An elbow frame of 5 mm acrylic has one long side plate with an end plate standing square on it at each end. Both corners want a brace at the top, twenty pieces a year in all, and one pattern should serve both.

From the inside corner, one end plate stands out 26 mm from the side plate and the other 34; their free corners are rounded to 1.5 mm. The side plate is free for 73 mm between them, and you may cut into its top edge. The brace should lie flush with the top.

A shaft runs 11 mm below the top and 11.6 mm from the side plate. Near one corner it carries a horn and hub that turn in a 15 mm circle, from 6 to 17.5 mm off the end plate. The forearm can pull along that shaft with 1.1 N, which tries to open the corner. The frame is see-through and should stay so.

The hub decides the thickness. It comes to 11 - 7.5 = 3.5 mm below the top, so the brace is cut from 3 mm acrylic and clears it by 0.5. The frame's own 5 mm sheet would foul.

The load is small: 1.1 N at 11.6 mm is 13 N mm. What matters is a long cemented edge on both plates. The piece runs 30 mm along the side plate and 24.5 along the end plate. That second length stops where the shorter end plate's rounded corner begins, so the same piece fits both ends, turned over for one of them.

An arc of 40 mm radius joins the two legs and leaves the rest of the frame open. Each leg ends 3 mm wide, as a sharp point would chip. A tab, 12 wide and 5 deep, sits in the side plate's top edge and holds the piece in place while the cement sets. The laser cuts the whole shape. The piece is then annealed for two hours at 80 °C before any cement touches it, as a laser-cut edge holds stress and would craze.

The model, in FreeCAD:

```python
"""Box gusset."""

import FreeCAD as App
import Part
from FreeCAD import Vector
import math

THICK, THIN = 5, 3  # cast acrylic, which varies by a tenth: set these to the sheet as measured
CORNER = 1.5  # radius of the plates' free corners
FRONT_PLATE_W = 26
GUSSET_L, GUSSET_TAB, GUSSET_TIP, GUSSET_R = 30, 12, 3, 40

width = FRONT_PLATE_W - CORNER
tab_y0 = (GUSSET_L - GUSSET_TAB) / 2
tab_y1 = (GUSSET_L + GUSSET_TAB) / 2
outline = Part.makePolygon([
    Vector(GUSSET_TIP, GUSSET_L, 0),
    Vector(0, GUSSET_L, 0),
    Vector(0, tab_y1, 0),
    Vector(-THICK, tab_y1, 0),
    Vector(-THICK, tab_y0, 0),
    Vector(0, tab_y0, 0),
    Vector(0, 0, 0),
    Vector(width, 0, 0),
    Vector(width, GUSSET_TIP, 0),
])

# The long edge is hollow: its arc bows towards the corner at the origin
start = Vector(width, GUSSET_TIP, 0)
end = Vector(GUSSET_TIP, GUSSET_L, 0)
chord = end - start
sagitta = GUSSET_R - math.sqrt(GUSSET_R**2 - (chord.Length / 2) ** 2)
inward = Vector(-chord.y, chord.x, 0).normalize()
middle = (start + end) * 0.5 + inward * sagitta
arc = Part.Arc(start, middle, end).toShape()

profile = Part.Face(Part.Wire(outline.Edges + [arc]))
plate = profile.extrude(Vector(0, 0, THIN))

result = plate
Part.show(result)
```
